- Carries one motor of a quadcopter. The same part must fit all four corners.
- Datum: motor axis, x outward along the arm, which lies at 35 degrees to the craft's transverse axis.
- Motor: four M3 screws on a 19 mm circle, at 45 degrees to x. The 7 mm retainer of its shaft must be reachable from below.
- Root, between two flat plates: M3 bolts at (-193.4, 4.2) and (-175.9, -0.1), and an M3 screw at (-187.0, 4.0).
- The craft's centre is at (-213.2, -16.8). The other three roots fill the other quarters around it.
- A side brace, fixed by two M3 screws at (-64, -10.8) and (-56, -10.8).
- Thrust 35 N. Motor and propeller weigh 131 g and hover at 93 turns a second; the arm must not resonate near that.
- Crashes are normal use. 48,000 a year.

Stiffness sets the section, so I take carbon-epoxy sheet of 55 GPa, routed flat, 10 mm wide and 8 mm thick. Over the 176 mm to the outer bolt, 35 N lifts the motor 2.7 mm, and the stress beside the bolt hole is 85 MPa of the sheet's 600. Up and down, the arm rings at about 50 Hz, well below hover. At 10 mm thick it would ring at 70 Hz, closer to hover.

Sideways it rings at 50 x 10/8 = 63 Hz, also well below hover, and this sets the width. A 13 mm strip would lift only 2 mm at full thrust and ring at 57 Hz up and down, but sideways at 57 x 13/8 = 93 Hz, right at hover. The brace is no cure for that: it keeps a front and a rear arm from swinging against each other, but hardly resists when both swing the same way.

All holes run straight through, so turning the arm over gives the other hand.

The root ends in a 7 mm wide key that stops 0.05 mm short of the craft's two centre planes. In a crash the four keys close up and push on each other, which relieves the bolts.

The motor pad swells around each screw, with an 8 mm hole in the middle for the shaft's retainer. An ear on one side takes the brace and leaves the 10 mm strip undrilled there. The tip has a small triangular window.

The model, in OpenSCAD:

```openscad
// Arm.

$fn = 96;

MOTOR_X = 165;
MOTOR_Y = 136;
ARM_ANGLE = 35;
M3_CLEAR = 3.2;
ARM_T = 8;
ARM_W = 10;  // at 13 the arm would ring sideways at hover
MOTOR_PCD = 19;  // 19 mm motor pattern, four M3
SHAFT_ACCESS_D = 8;
ARM_TIP = [24.5, 0, 1.5];
ARM_PAD = [[17.5, 7.6, 14], [6.5, 12.4, 4.3], [0, 8.4, 2], [-6.5, 12.8, 4.3], [-15, ARM_W / 2, 12]];
ARM_EAR = [[-70, -ARM_W / 2, 2], [-70, -15.5, 2], [-53, -15.5, 2], [-47, -ARM_W / 2, 4]];
ARM_WINDOW = [[12.3, -5, 1.6], [20.5, 0, 1.6], [12.3, 5, 1.6]];
EAR_HOLES = [[-64, -10.8], [-56, -10.8]];
// the four roots meet at the centre, 0.1 apart
ROOT_GAP = 0.05;
ROOT_KEY_W = 7;
ROOT_Y = 37.5;
ARM_BOLTS = [[4.2, 28.5], [21, 35]];  // from the craft's centre, x to the right and y to the nose; so is MID_POST
MID_POST = [9.5, 32];
COS = cos(ARM_ANGLE);
SIN = sin(ARM_ANGLE);
eps = 0.01;

function xy(c) = [c[0], c[1]];
function unit(v) = v / norm(v);

// The points of the arc that rounds corner p, between corners a and b.
function corner_arc(a, p, b, r) =
    let (
        u = unit(a - p),
        v = unit(b - p),
        half = acos(u * v) / 2,
        centre = p + unit(u + v) * r / sin(half),
        start = p + u * r / tan(half) - centre,
        from = atan2(start[1], start[0]),
        sweep = (cross(u, v) < 0 ? 1 : -1) * (180 - 2 * half),
        steps = ceil($fn * abs(sweep) / 360)
    )
    [for (i = [0 : steps]) centre + r * [cos(from + sweep * i / steps), sin(from + sweep * i / steps)]];

// A face through corners [x, y, radius].
module outline(corners) {
    n = len(corners);
    polygon([
        for (i = [0 : n - 1])
            each corner_arc(xy(corners[(i + n - 1) % n]), xy(corners[i]), xy(corners[(i + 1) % n]), corners[i][2])
    ]);
}

// A point of the frame's front right quarter, in the arm's own coordinates.
function to_arm(x, y) = [
    (x - MOTOR_X) * COS + (y - MOTOR_Y) * SIN,
    (y - MOTOR_Y) * COS - (x - MOTOR_X) * SIN
];

function arm_edge_y(x, side) = MOTOR_Y + (x - MOTOR_X) * SIN / COS + side * ARM_W / 2 / COS;

module hole(d) {
    translate([0, 0, -eps])
        cylinder(d = d, h = ARM_T + 2 * eps);
}

shoulder_x = (ROOT_Y - arm_edge_y(0, 1)) * COS / SIN;
root = [
    [shoulder_x, ROOT_Y, 6],
    [ROOT_GAP, ROOT_Y, 1],
    [ROOT_GAP, ROOT_GAP, 1],
    [ROOT_KEY_W, ROOT_GAP, 1],
    [ROOT_KEY_W, arm_edge_y(ROOT_KEY_W, -1), 3]
];
corners = concat(
    [ARM_TIP],
    ARM_PAD,
    [for (c = root) let (p = to_arm(c[0], c[1])) [p[0], p[1], c[2]]],
    ARM_EAR,
    [for (i = [len(ARM_PAD) - 1 : -1 : 0]) [ARM_PAD[i][0], -ARM_PAD[i][1], ARM_PAD[i][2]]]
);

difference() {
    linear_extrude(height = ARM_T)
        outline(corners);

    translate([0, 0, -eps])
        linear_extrude(height = ARM_T + 2 * eps)
            outline(ARM_WINDOW);

    hole(SHAFT_ACCESS_D);

    for (a = [45 : 90 : 315])
        rotate([0, 0, a])
            translate([MOTOR_PCD / 2, 0, 0])
                hole(M3_CLEAR);

    for (p = concat([for (b = concat(ARM_BOLTS, [MID_POST])) to_arm(b[0], b[1])], EAR_HOLES))
        translate([p[0], p[1], 0])
            hole(M3_CLEAR);
}
```
